We need 400,000 small shafts a year for the rotors of a toy quadcopter. Each turns at up to 5,450 rpm in two bronze bushes of 2.04 mm bore. With z = 0 at the lower bush's bottom face, the bushes lie at z = 0 to 3 and 11.3 to 14.3.

The shaft goes up through both, already in place, and then a plastic gear is pressed on from above until the closed end of its bore meets the shaft's end. With the gear's hub resting on the upper bush, its bore is 1.98 mm up to z = 21.6, narrows to 1.78 mm by z = 27 and is closed at z = 33. In flight the rotor pulls up with 0.6 N, and the shaft must pass that to the lower bush. Leave about 0.6 mm of end play for scatter in the stacked lengths. A crash can put 10 N sideways on the rotor at z = 40.

The crash sets the strength. Ten newtons act 27.2 mm above the upper bush's middle, and 272 N mm on a 2 mm shaft (0.785 mm³) is 346 MPa. A hardened boron steel takes that, and it heads well from wire before hardening.

The lift goes into a 3.6 mm head, 0.8 mm thick, upset in one piece with the shaft. Its bearing face lies 0.6 mm below the bush when the rotor is at rest.

Above it, a little over 21 mm is ground to 2.00 mm, which leaves 0.04 mm in the bushes and also centres the gear. The top 12 mm is drawn down to 1.8 mm, and its end is knurled up to 1.95 mm. The knurl therefore passes the bushes without scratching them, yet bites into the gear's 1.78 mm bore. The shaft is 34.4 mm long over all, and a small chamfer starts it into the gear.

The part in build123d (millimetres):

```python
"""Rotor shaft. Hardened, and ground where it runs. Its origin is the bearing face of the head; the last 6 mm of the thinner end are knurled up to 1.95 mm, but drawn plain."""

from build123d import *

MOTOR_FACE = 37  # height above the quadcopter's floor, as is SHAFT_TOP; from here the tube with the bushes hangs down
TUBE_L = 12.7
SHAFT_D, SHAFT_HEAD_D, SHAFT_HEAD_H, END_PLAY = 2, 3.6, 0.8, 0.6
KNURL_D = 1.8
NECK_L = 12
KNURL_STEP = 0.3
BUSH_PROUD = 0.3
SHAFT_TOP = 57
SHAFT_Z = MOTOR_FACE - TUBE_L - BUSH_PROUD - END_PLAY  # the bearing face of its head
LEAD_IN = 0.3
DOWN = (Align.CENTER, Align.CENTER, Align.MAX)

top = SHAFT_TOP - SHAFT_Z
with BuildPart() as shaft:
    with BuildSketch(Plane.XZ):
        Polygon((0, top), (0, 0), (SHAFT_D / 2, 0), (SHAFT_D / 2, top - NECK_L - KNURL_STEP), (KNURL_D / 2, top - NECK_L), (KNURL_D / 2, top), align=None)
    revolve(axis=Axis.Z)
    chamfer(shaft.edges().sort_by(Axis.Z)[-1], LEAD_IN / 2)
    Cylinder(SHAFT_HEAD_D / 2, SHAFT_HEAD_H, align=DOWN)
    fillet(shaft.edges().sort_by(Axis.Z)[0], LEAD_IN)

result = shaft.part
```
